The wheel wanted here brings the torque to the last pinion of a servo's gear train, and turns with it. That pinion has 10 teeth of module 0.3, 25°, shift +0.5, thinned by 0.005 mm. Over its last 2.1 mm the teeth are turned down to 3.3 mm across, which leaves a shoulder. Call the shoulder height 0; a pad under the pinion's end, 2.1 mm across, is at 2.14 mm, and the floor of the room round it is at 2.29 mm.

The wheel is driven by an 8-tooth pinion, also module 0.3 and 25°, shift +0.45, on an axis 4.5 mm away, with teeth from -0.1 to 2.25 mm, where its own wheel, 6.8 mm across, begins. A shaft of 2.75 mm passes 4.95 mm from the wheel's axis, and the room is 7.1 mm across.

It must pass on 0.41 N·m at stall without slipping, at up to 290 rpm, in grease. Backlash of 0.01 mm in the mesh is shared equally. Make 5,000 a year.

Thirty teeth fit the 4.5 mm centre distance, so the wheel has 22, with a shift of -0.45 to match its driver. Its tips are 6.93 mm across and pass the neighbouring shaft by 0.11 mm.

The pinion's turned-down teeth make a ready spline, so the hole is wire-cut to their shape. It grips tips and flanks with 0.01 mm of press and stays 0.15 mm clear of the roots. The ten teeth bear over 0.22 mm of height: 0.41 N·m at about 1.53 mm is 268 N, or 27 N a tooth, near 58 MPa over the 2.1 mm width.

The steel is 16MnCr5. It is turned from bar with a 2.7 mm bore, hobbed on that bore and case-hardened. Only then is the hole wire-cut to size, set true to the teeth and with its corners relieved for the pinion's sharp tips: hardening moves a hole of this size by several microns, which is much of the press. A width of 2.1 mm uses the whole seat. It leaves 0.15 mm to the driver's own wheel and 0.19 mm to the floor; the pinion's end has 0.04 mm over its pad.

CAD program (build123d, mm):

```python
"""Gear 4. Z = 0 is the face against the pinion's shoulder; heights from the shoulder to the floor run toward -Z."""

import math
from collections import namedtuple
from build123d import *

Gear = namedtuple("Gear", "module angle teeth shift depth wide stub thin")
HOBBED, MOULDED = 0.005, 0.015
WHEELS = {
    1: Gear(0.15, 20, 45, -0.45, 10.1, 0.5, 0, MOULDED), 2: Gear(0.15, 20, 45, -0.45, 9.4, 0.55, 0, MOULDED),
    3: Gear(0.15, 25, 44, -0.35, 8.2, 1.05, 0, MOULDED), 4: Gear(0.3, 25, 22, -0.45, 5.95, 2.1, 0, HOBBED),
}
PINIONS = {
    1: Gear(0.15, 20, 12, 0.45, 9.29, 0.81, 0.015, MOULDED), 2: Gear(0.15, 25, 13, 0.35, 8.1, 1.3, 0.015, MOULDED),
    3: Gear(0.3, 25, 8, 0.45, 5.85, 2.35, 0.04, HOBBED), 4: Gear(0.3, 25, 10, 0.5, 2.55, 3.4, 0.03, HOBBED),
}
WHEEL_SEAT_D, SEAT_ROOT_ROOM = {3: 2.6, 4: 3.3}, 0.15  # wheels 3 and 4 are pressed on their pinions' turned-down teeth
PRESS = 0.01


def polar(r, angle):
    return r * math.cos(math.radians(angle)), r * math.sin(math.radians(angle))


def tip_r(g):
    return g.module * (g.teeth / 2 + 1 + g.shift) - g.stub


def root_r(g):
    return g.module * (g.teeth / 2 - 1.25 + g.shift)


def base_r(g):
    return g.module * g.teeth / 2 * math.cos(math.radians(g.angle))


def half_tooth(g, r):
    """Half of the angle that an involute tooth takes at radius r."""
    rack, here = math.radians(g.angle), math.acos(min(base_r(g) / r, 1))
    thick = g.module * (math.pi / 2 + 2 * g.shift * math.tan(rack)) - g.thin
    return math.degrees(thick / (g.module * g.teeth) + math.tan(rack) - rack - math.tan(here) + here)


def foot_r(g):
    """The radius at which the flank runs smoothly into a round root."""
    low, high = root_r(g), root_r(g) + g.module
    while high - low > 1e-6:
        r = (low + high) / 2
        gap = math.radians(180 / g.teeth - half_tooth(g, r))
        slope = gap + math.acos(min(base_r(g) / r, 1))
        floor = r * math.cos(gap) - r * math.sin(gap) * (1 - math.sin(slope)) / math.cos(slope)
        low, high = (r, high) if floor < root_r(g) else (low, r)
    return low


def teeth_sketch(g):
    """Involute teeth with a round root; a flank is one arc on fine wheels, and two on the others."""
    top, foot, pitch, steps = tip_r(g), foot_r(g), 360 / g.teeth, 2 if g.teeth > 30 else 4
    radii = [foot + (top - foot) * (k / steps) ** 1.2 for k in range(steps + 1)]
    with BuildSketch() as s:
        with BuildLine():
            for at in (k * pitch for k in range(g.teeth)):
                rising, falling = ([polar(r, at + side * half_tooth(g, r)) for r in radii] for side in (-1, 1))
                for k in range(0, steps, 2):
                    ThreePointArc(*rising[k:k + 3])
                    ThreePointArc(*falling[k:k + 3])
                ThreePointArc(rising[-1], polar(top, at), falling[-1])
                ThreePointArc(falling[0], polar(root_r(g), at + pitch / 2), polar(foot, at + pitch - half_tooth(g, foot)))
        make_face()
    return s.sketch


def wheel_hole_sketch(stage, stock=0):
    """The hole that grips a pinion's turned-down teeth on tips and flanks."""
    pinion = PINIONS[stage]
    with BuildSketch() as s:
        add(teeth_sketch(pinion._replace(thin=pinion.thin + PRESS + 2 * stock)))
        Circle((WHEEL_SEAT_D[stage] - PRESS) / 2 - stock, mode=Mode.INTERSECT)
        Circle(root_r(pinion) + SEAT_ROOT_ROOM - stock)
    return s.sketch


stage = 4
hole_stock = 0

wheel = WHEELS[stage]
with BuildPart() as p:
    extrude(teeth_sketch(wheel), -wheel.wide, dir=(0, 0, 1))
    extrude(wheel_hole_sketch(stage, hole_stock), wheel.wide, both=True, mode=Mode.SUBTRACT)

result = p.part
```
